Where the upright column and the horizontal arm of a probe positioner cross, one piece rides on the column and carries the arm.

- The two feed screws, M6, cross at 90° with their axes 11 mm apart.
- Each slide has a 60° dovetail, 21 mm wide over the sharp corners of its tip, which are cut back 0.2 mm a side. From its own screw axis it runs from 3 mm on the slide's side to 2 mm on the carriage's side.
- Each has a gib on one flank, 1.6 mm thick measured across the slide (1.39 mm square to the flank), hooked over the nut end and pushed by two M2.5 set screws 20 mm apart.
- Each has a pair of nuts, 9.12 mm wide, reaching 4.7 mm from the axis toward the carriage and 24 mm in from one end. They must not turn. Two M2 screws hold the flanged lead nut, at ±6.4 mm across and 5.5 mm from the axis; a spring pushes the other, the take-up nut, inward, and it must stay free to slide.
- Verniers on both sides of each slide, on M1.6 screws 33 mm apart.
- Room along each slide: 40 mm, of which the flange of the lead nut takes 3 mm.
- Arm and payload load it with about 0.9 N m, and a knock with up to 3 N m.
- 150 a year; saline splashes.

Joining two carriages would add a joint and thickness between the slides, so both channels are cut into one block of C360 brass, back to back. Each is milled in its own set-up, and the second set-up decides how square they are. Nickel plating keeps off saline.

Each channel is 37 mm long in a body 30 mm wide. The fixed flank bears out to 18.5 mm from the middle, but the gib only at its screws, 10 mm from it. Over those 28.5 mm, 3 N m is a couple of about 105 N, which is light for a dovetail. Measured across the slide, the fixed flank has 0.04 mm of play; the other leaves 1.74 mm for the gib, or 1.51 mm square to the flank.

The 11 mm between the screws settles the depths. Each floor lies 2.3 mm from its screw's axis, leaving 6.4 mm of brass between the channels. A way 7.4 mm wide, reaching 3.8 mm from the axis, clears the screw itself. Keyways 9.2 mm wide, reaching 4.8 mm from each screw's axis, stop the nuts from turning. Where they cross, 1.4 mm remains: thin, but only over a small square with thicker metal round it.

Each channel has a 0.5 mm lead-in at the end away from its nut.

The part in build123d (millimetres):

```python
"""Cross carriage. Two dovetail channels back to back, square to each other.

The origin lies midway between the two screw axes, where they cross. The column runs along z at y = -5.5, the arm along x at y = 5.5.
"""

from math import radians, tan
from typing import NamedTuple
from build123d import *

PLAY = 0.04  # in running fits; here the channel is opened by it
LEAD_IN = 0.3
EDGE = 0.5
PITCH = {1.6: 0.35, 2: 0.4, 2.5: 0.45, 3: 0.5, 4: 0.7, 5: 0.5, 6: 1, 8: 1}  # ISO metric coarse, but M5 and M8 are fine
REAM_STOCK, REAM_ROOM = 0.2, 0.5
STRIP_SCREW = 1.6
LOCK_D = 5
DOVE_ANGLE = 60
DOVE_W = 21
DOVE_TIP = 2
SHOULDER = -3
DOVE_LAND = 0.2
BODY_W = 30
CHANNEL_FLOOR, SCREW_WAY_W, SCREW_WAY_FLOOR, KEY_W, KEY_FLOOR, KEY_R = 2.3, 7.4, 3.8, 9.2, 4.8, 1.6
CARRIAGE_L, SCREW_SPACING, LIP_Y = 37, 11, -0.4
GIB_T = 1.6
GIB_GAP = 0.1
GIB_SCREW = 2.5
GIB_PITCH = 20
NUT_L = 10
TAKE_UP_L = 6
EAR_AT = (6.4, 5.5)
SPRING_L = 8
NUT_SET_L = NUT_L + SPRING_L + TAKE_UP_L
KEY_L = NUT_SET_L + KEY_R
SHORT_SCREWS = 33
LEFT = (-1, 0, 0)
RIGHT = (1, 0, 0)
DOWN = (0, 0, -1)
UP = (0, 0, 1)
HANGING = (Align.CENTER, Align.CENTER, Align.MAX)
CUT = Mode.SUBTRACT


class Holes(NamedTuple):
    """Like holes that run from their mouths along one direction. kind: drilled, reamed or tapped; seat: diameter and depth of a counterbore; thread: how deep the mouth is tapped M5, which no hole here needs."""

    kind: str
    d: float
    depth: float
    mouths: list
    along: tuple
    through: bool = False
    seat: tuple = ()
    sink: float = 0
    thread: float = 0

    @property
    def core(self):
        """Diameter of the drill."""
        return round(self.d - PITCH[self.d], 2) if self.kind == "tapped" else round(self.d - REAM_STOCK, 1) if self.kind == "reamed" else self.d

    @property
    def drilled(self):
        """How deep the drill goes at its full diameter."""
        return self.depth + (0 if self.through or self.kind == "drilled" else REAM_ROOM if self.kind == "reamed" else 1.5 * PITCH[self.d])

    @property
    def mouth_d(self):
        return self.sink or (round(self.d + 2 * LEAD_IN, 1) if self.kind == "reamed" else 0)

    def places(self, sunk=0):
        """A place at each mouth, or so far below it, with z pointing out of the hole."""
        return [facing(Vector(at) + Vector(self.along).normalized() * sunk, -Vector(self.along)) for at in self.mouths]


def facing(at, way):
    return Plane(origin=at, z_dir=way).location


def pair(at, z):
    return [(-at[0], at[1], z), (at[0], at[1], z)]


def drill(table):
    """Cuts a piece's holes into the part that is being built."""
    for holes in table.values():
        with Locations(*holes.places()):
            Cylinder(holes.d / 2, holes.depth, align=HANGING, mode=CUT)
            if holes.drilled > holes.depth:
                Cylinder(holes.core / 2, holes.drilled, align=HANGING, mode=CUT)
            if holes.seat:
                Cylinder(holes.seat[0] / 2, holes.seat[1], align=HANGING, mode=CUT)
            if holes.thread:
                Cylinder(LOCK_D / 2, holes.thread, align=HANGING, mode=CUT)
            if holes.mouth_d:
                Cone(holes.core / 2, holes.mouth_d / 2, (holes.mouth_d - holes.core) / 2, align=HANGING, mode=CUT)


def field(x0, x1, y0, y1, radius=0):
    with BuildSketch() as sketch:
        with Locations(((x0 + x1) / 2, (y0 + y1) / 2)):
            Rectangle(abs(x1 - x0), abs(y1 - y0))
        if radius:
            fillet(sketch.vertices(), radius)
    return sketch.sketch


def flank(width, y):
    """Half the width of a dovetail at height y."""
    return width / 2 - (DOVE_TIP - y) / tan(radians(DOVE_ANGLE))


def channel_sides(width, y, gib=1):
    """Both flanks of a carriage at height y; gib: the side on which the gib lies."""
    half = flank(width, y) + PLAY
    return tuple(sorted((-gib * half, gib * (half + GIB_T + GIB_GAP))))


def lead_in(room, plane, size):
    """A chamfer round a room that opens on a plane, as the solid that it cuts away."""
    with BuildPart() as mouth:
        with BuildSketch(plane.offset(-size)):
            add(room)
        with BuildSketch(plane):
            add(room)
            offset(amount=size, kind=Kind.INTERSECTION)
        loft(ruled=True)
    return mouth.part


def channel_section(dove_w, gib=1):
    """The room in a carriage: dovetail, gib and screw."""
    (mouth0, mouth1), (floor0, floor1) = channel_sides(dove_w, SHOULDER, gib), channel_sides(dove_w, CHANNEL_FLOOR, gib)
    with BuildSketch() as section:
        Polygon((mouth0, SHOULDER), (mouth1, SHOULDER), (floor1, CHANNEL_FLOOR), (floor0, CHANNEL_FLOOR), align=None)
        add(field(mouth0 - DOVE_LAND, mouth1 + DOVE_LAND, SHOULDER, 0))
        add(field(-SCREW_WAY_W / 2, SCREW_WAY_W / 2, 0, SCREW_WAY_FLOOR))
    return section.sketch


def channel_mouth(dove_w, gib=1):
    """What a slide passes as it enters a carriage: lips, flanks and floor."""
    lip = SHOULDER + PLAY
    (lip0, lip1), (floor0, floor1) = channel_sides(dove_w, lip, gib), channel_sides(dove_w, CHANNEL_FLOOR, gib)
    with BuildSketch() as section:
        Polygon((lip0, lip), (lip1, lip), (floor1, CHANNEL_FLOOR), (floor0, CHANNEL_FLOOR), align=None)
        add(field(-dove_w, dove_w, 2 * SHOULDER, lip))
    return section.sketch


def channel_lead_in(dove_w, length, gib=1):
    """The slide goes in at the end away from the nut."""
    return lead_in(channel_mouth(dove_w, gib).mirror(Plane.YZ), Plane((0, 0, -length), x_dir=LEFT, z_dir=DOWN), EDGE)


def keyway():
    """Keeps both nuts from turning, and leaves the take-up nut a few tenths to follow the wear."""
    return Plane.XZ * field(-KEY_W / 2, KEY_W / 2, -KEY_L, 2 * KEY_R, KEY_R)


GIB_SEATS = [(s * GIB_PITCH - CARRIAGE_L) / 2 for s in (-1, 1)]


def gib_place(length, dove_w, gib=1):
    """The hook of a gib on the +x side lies at the nut end, and that of one on the -x side at the other."""
    return (Location() if gib > 0 else Location((0, 0, -length), (0, 180, 0))) * Pos(flank(dove_w, 0), 0, 0)


def carriage_holes(length, dove_w, width, vernier_sides, gib=1):
    """Holes of a dovetail channel that runs from its nut end at z = 0 down to -length."""
    seats = [(gib * width / 2, LIP_Y, (gib_place(length, dove_w, gib) * Pos(0, 0, z)).position.Z) for z in GIB_SEATS]
    table = {
        "nut screws": Holes("tapped", 2, 4.6, pair(EAR_AT, 0), DOWN),
        "gib screws": Holes("tapped", GIB_SCREW, width / 2 - channel_sides(dove_w, LIP_Y + GIB_SCREW / 2)[1] + GIB_T, seats, (-gib, 0, 0), True),
    }
    for k in vernier_sides:
        side = (-1, 1)[k]
        spots = [(side * width / 2, LIP_Y, (s * SHORT_SCREWS - length) / 2) for s in (-1, 1)]
        table[f"vernier {k + 1}"] = Holes("tapped", STRIP_SCREW, width / 2 - abs(channel_sides(dove_w, LIP_Y, gib)[k]) + 0.6, spots, (-side, 0, 0), True)
    return table


def turned_with(place, table, prefix):
    """A table of holes, carried to another place in the piece."""
    plane = Plane(place)
    way = lambda v: tuple(round(c, 6) for c in plane.from_local_coords(v) - plane.origin)
    return {f"{prefix} {name}": h._replace(mouths=[tuple(plane.from_local_coords(at)) for at in h.mouths], along=way(h.along)) for name, h in table.items()}


Z_CHANNEL = Plane((0, -SCREW_SPACING / 2, -BODY_W / 2), x_dir=LEFT, z_dir=DOWN)
X_CHANNEL = Plane((BODY_W / 2, SCREW_SPACING / 2, 0), x_dir=UP, z_dir=RIGHT)
HALF_HOLES = carriage_holes(CARRIAGE_L, DOVE_W, BODY_W, [0, 1])
CARRIAGE_HOLES = {**turned_with(Z_CHANNEL.location, HALF_HOLES, "Z"), **turned_with(X_CHANNEL.location, HALF_HOLES, "X")}

with BuildPart() as carriage:
    for plane in (Z_CHANNEL, X_CHANNEL):
        with BuildSketch(plane):
            add(field(-BODY_W / 2, BODY_W / 2, SHOULDER + PLAY, SCREW_SPACING / 2))
            add(channel_section(DOVE_W), mode=CUT)
        extrude(amount=-CARRIAGE_L)
        add(plane * channel_lead_in(DOVE_W, CARRIAGE_L), mode=CUT)
        extrude(plane * keyway(), KEY_FLOOR, dir=plane.y_dir, mode=CUT)
    drill(CARRIAGE_HOLES)

result = carriage.part
```
